Please design the near-side cover of a robot's forearm. Coordinates: z along the forearm's axis from the elbow, y across it.

Inside is a drive 70 mm in diameter on the axis, already wired when the cover goes on from the -y side. Its tail, 54 mm across, ends near z = 180. A metal spar runs along the +y side, inner face at y = 30.5, 54 mm wide. From z = 217 on, its face steps back to y = 35.5. M3 screws come through it from behind at x = ±21, z = 175 and 210.

A far cover, 102 mm across, starts at y = 34. The elbow's rotating disc, also 102 across, ends at z = 104. The wrist moves beyond z = 230, and stays beyond 240 while it is straight.

An air fitting is strapped to the outside; otherwise only hands touch it. 150 a year.

The cover has to pass over a finished drive, so its open side decides the shape. I use a round shell of 102 mm with 2 mm walls and cut it off at y = 33.8. The mouth is then 71 mm wide inside, just enough for the 70 mm drive, and 0.2 mm remains to the far cover.

It starts at z = 105, 1 mm from the turning disc. It ends at 221 with a closed end rounded by 8 mm, well short of the wrist.

The screws come from behind the spar, so no heads show in front. Four blocks grow from the wall to the spar's face at y = 30.5, each with a 4 mm hole for a melted-in M3 insert. They begin at x = ±17 and clear the drive's tail by nearly 3 mm. On the way in they would catch on it, so the cover goes on 18 mm further out, with the wrist straight, and then slides back.

In a mould those inward blocks would need slides. Powder-printed PA12 makes them at no extra cost, and it is tough enough for the strap.

The model, in CadQuery:

```python
"""Forearm sleeve."""

import math
import cadquery as cq

BAND = 10
GAP = 1
WALL, SEAM = 2, 0.2
FOREARM_RADIUS, ELBOW_DISC_FACE = 51, 94
SLEEVE_START, SLEEVE_END, TONGUE_FACE = ELBOW_DISC_FACE + BAND + GAP, 221, 34
SPAR_INSIDE = 30.5
SLEEVE_SCREWS = [(x, z) for x in (-21, 21) for z in (175, 210)]

INSERT_HOLE, INSERT_DEPTH, BOSS = 4, 7, 9  # for M3 heat-set inserts
BOSS_LENGTH = 40

radius = FOREARM_RADIUS
length = SLEEVE_END - SLEEVE_START

sleeve = (
    cq.Workplane("XY", origin=(0, 0, SLEEVE_START))
    .circle(radius)
    .extrude(length)
    .faces(">Z")
    .edges()
    .fillet(8)
)
cavity = (
    cq.Workplane("XY", origin=(0, 0, SLEEVE_START))
    .circle(radius - WALL)
    .extrude(length - WALL)
    .faces(">Z")
    .edges()
    .fillet(6)
)

# The bosses start 4 inside the screws and run out into the wall
bosses = (
    cq.Workplane("XZ", origin=(0, SPAR_INSIDE, 0))
    .pushPoints([(x + math.copysign(BOSS_LENGTH / 2 - 4, x), z) for x, z in SLEEVE_SCREWS])
    .rect(BOSS_LENGTH, BOSS)
    .extrude(6)
)
opening = (
    cq.Workplane("XY", origin=(0, TONGUE_FACE - SEAM, 0))
    .box(400, 400, 400, centered=(True, False, False))
)
insert_holes = (
    cq.Workplane("XZ", origin=(0, SPAR_INSIDE, 0))
    .pushPoints(SLEEVE_SCREWS)
    .circle(INSERT_HOLE / 2)
    .extrude(INSERT_DEPTH)
)

result = sleeve.cut(cavity.cut(bosses)).cut(opening).cut(insert_holes)
```
